- Last wheel of a small robot's gearbox: it turns the upright shaft that drives the wheels.
- Meshes with an acetal pinion: 10 teeth, module 0.8, 20°, profile shift +0.3, 20 mm away. Ratio 4 to 1.
- Sits on a steel shaft with a 2.5 mm knurled seat; a 3.5 mm shoulder is the datum, z 0. The pinion's teeth run from z −1.1 to 3.2.
- An acetal bearing's end face lies at z −0.2 and a lid at z 3.6. Nothing else holds the upright shaft up, so it sinks 0.2 mm and the gear runs resting on the bearing's end. The lid may not rub in normal running. Case and lid leave a radius of 17.2 mm.
- 140 rpm, 22 mN m in use, 115 mN m when the motor stalls.
- Greased and closed in. It should run quietly.
- 50,000 a year.

Nylon (PA6) runs quietly against the acetal pinion, and moulding gives finished teeth with no cutting.

Four to one asks for 40 teeth. The pinion's shift of +0.3 is met by −0.3 here, which keeps the centres at exactly 20 mm. The tip radius is 16.6 mm, inside the 17.2 mm allowed.

At stall the teeth carry 115 / 16 = 7.2 N. On a 3 mm face that is about 8 MPa at the root, which nylon bears easily, so the face need not be wider.

The hub is 3.4 mm long and stops 0.2 mm short of the lid, or 0.4 mm once the shaft has sunk onto its bearing. There the gear's flat underside carries the weight of the shaft and its gears, a few grams, on greased acetal. Its bore is 2.44 mm, a press fit on the knurl, and goes down to the shoulder. Between hub and rim the web is cored to 1.8 mm, so that thick plastic does not pull the teeth out of round.

CAD program (CadQuery, mm):

```python
"""Output gear."""

from math import acos, cos, degrees, pi, radians, sin, tan
import cadquery as cq

DRAFT = 1
GRIP = 0.06  # moulded bores pressed on knurled steel; the knurl adds to it
OUTPUT_MODULE = 0.8
BACKLASH = 0.05
SHIFT = 0.3
OUTPUT_TEETH = 40
OUTPUT_T = 3
OUTPUT_HUB_L = 3.4
SEAT_D = 2.5


def polar(r, angle):
    return r * cos(radians(angle)), r * sin(radians(angle))


def spur(module, teeth, shift, height):
    """Involute teeth of 20 degrees, one of them on +x."""
    angle = radians(20)
    base = module * teeth / 2 * cos(angle)
    root, tip = module * (teeth / 2 - 1.25 + shift), module * (teeth / 2 + 1 + shift)
    middle = 0.55 * base + 0.45 * tip

    def half(r):
        roll = acos(min(base / r, 1))
        return degrees((module * (pi / 2 + 2 * shift * tan(angle)) - BACKLASH) / (module * teeth) + tan(angle) - angle - tan(roll) + roll)

    outline = cq.Workplane("XY").moveTo(*polar(root, half(base) - 360 / teeth))
    for k in range(teeth):
        at = 360 * k / teeth
        outline = (
            outline.lineTo(*polar(root, at - half(base)))
            .lineTo(*polar(base, at - half(base)))
            .threePointArc(polar(middle, at - half(middle)), polar(tip, at - half(tip)))
            .lineTo(*polar(tip, at + half(tip)))
            .threePointArc(polar(middle, at + half(middle)), polar(base, at + half(base)))
            .lineTo(*polar(root, at + half(base)))
        )
    return outline.close().extrude(height)


recess = (
    cq.Workplane("XZ")
    .polyline([(3.2, 1.8), (12.7, 1.8), (12.8, OUTPUT_T), (3.1, OUTPUT_T)])
    .close()
    .revolve(360, (0, 0, 0), (0, 1, 0))
)
hub = (
    cq.Workplane("XY", origin=(0, 0, OUTPUT_T))
    .circle(6.2 / 2)
    .extrude(OUTPUT_HUB_L - OUTPUT_T, taper=DRAFT)
)

bore_d = SEAT_D - GRIP
result = (
    spur(OUTPUT_MODULE, OUTPUT_TEETH, -SHIFT, OUTPUT_T)
    .cut(recess)
    .union(hub)
    # Its shaft enters at the bottom.
    .faces("<Z")
    .workplane(origin=(0, 0, 0))
    .cskHole(bore_d, bore_d + 0.6, 90)
)
```
